Design the vessel that tumbles 80 mL of powder (100 g at most) in vacuum at up to 300 °C, at up to 60 rpm. It is fitted and removed by hand, and meets trimethylaluminium and water vapour.

It rides on a turning tube. Distances are from the tube's tip, forward positive.
- The tube's nose is 19.9 mm across and 18 mm long. A catch groove 2 mm wide lies at -5.5.
- A driving stud, 5.5 mm across, stands out to 12.5 mm radius at -13. Torque: 2 N m at most.
- A fixed 12 mm gas tube runs on to +38, inside a mesh thimble with an M16 x 1 thread 5 mm long.
- The front is closed by a 68 x 2 mm screen under a ring threaded M70 x 1.5.
- Three separate baffles, 8 mm high, 1.5 mm thick and 64 mm long, are welded into the bore from +6 to +70.
- A heated muffle of 76 mm bore lies from +2 to +62.
- The chamber wall is at -26.

The catch is a bought M5 ball plunger, 12 mm long.

The muffle's 76 mm bore sets the size. A 70 mm body turns in it with 3 mm all round, and 3 mm walls leave a 64 mm bore. With 67 mm of inside length it holds 215 mL, so 80 mL has room to tumble. The baffles lift the powder, which could otherwise slide round the polished bore. Powder would cling only at 167 rpm.

Everything is round about one axis, so it is turned and bored from 316L bar, then electropolished against precursor and sticking powder.

The hub is 32 mm across and 16 mm long. Its 20 mm bore slides onto the nose with 0.1 mm of play. A 6 x 6 mm slot across its end drops over the stud. At 11 mm radius, 2 N m is about 180 N. A tapped hole over the groove takes the ball plunger.

The 5 mm back wall gives the thimble its full thread. The thinnest place is the relief behind the M70 thread, where 1.9 mm of wall remains.

The part in CadQuery (millimetres):

```python
"""Drum. It is pushed onto the outer tube by hand: a slot in its hub takes the dog, and the ball plunger drops into the tube's groove.
Z runs forward along the axis, and the tube's tip is at z = 46."""

import cadquery as cq

DRUM_D, DRUM_BORE, HUB_D, DRUM_AT = 70, 64, 32, (30, 46, 118)  # hub, back wall, mouth
DRUM_THREAD_L = 9
RELIEF_W = 3
THIMBLE_D = 16
DOG_SLOT = (6, 6)
CATCH_AT = 40.5
PLUNGER = (5, 12, 3)
OUTER_TUBE_D = 20
DRUM_BACK_T = 5

DRUM_RELIEF_D = DRUM_D - 2.2

(hub, wall, mouth), seat, neck = DRUM_AT, OUTER_TUBE_D / 2, THIMBLE_D / 2

drum = (
    cq.Workplane("XZ")
    .moveTo(seat + 1.5, hub)
    .lineTo(HUB_D / 2 - 0.5, hub)
    .lineTo(HUB_D / 2, hub + 0.5)
    .lineTo(HUB_D / 2, wall - 1)
    .tangentArcPoint((1, 1))
    .lineTo(DRUM_D / 2 - 1, wall)
    .lineTo(DRUM_D / 2, wall + 1)
    .lineTo(DRUM_D / 2, mouth - 1)
    .lineTo(DRUM_D / 2 - 1, mouth)
    .lineTo(DRUM_BORE / 2, mouth)
    .lineTo(DRUM_BORE / 2, wall + DRUM_BACK_T + 1)
    .tangentArcPoint((-1, -1))
    .lineTo(neck, wall + DRUM_BACK_T)
    .lineTo(neck, wall)
    .lineTo(seat, wall)
    .lineTo(seat, hub + 3)
    .close()
    .revolve(360, (0, 0, 0), (0, 1, 0))
)

# relief behind the thread M70 x 1.5
relief = (
    cq.Workplane("XY", origin=(0, 0, mouth - DRUM_THREAD_L - RELIEF_W))
    .circle(DRUM_D / 2)
    .circle(DRUM_RELIEF_D / 2)
    .extrude(RELIEF_W)
)
dog_slot = (
    cq.Workplane("XY", origin=(0, 0, hub))
    .rect(2 * HUB_D, DOG_SLOT[0])
    .extrude(DOG_SLOT[1])
)
plunger_hole = (
    cq.Workplane("YZ", origin=(0, 0, CATCH_AT))
    .circle(PLUNGER[0] / 2)
    .extrude(-HUB_D)
)

result = drum.cut(relief).cut(dog_slot).cut(plunger_hole)
```
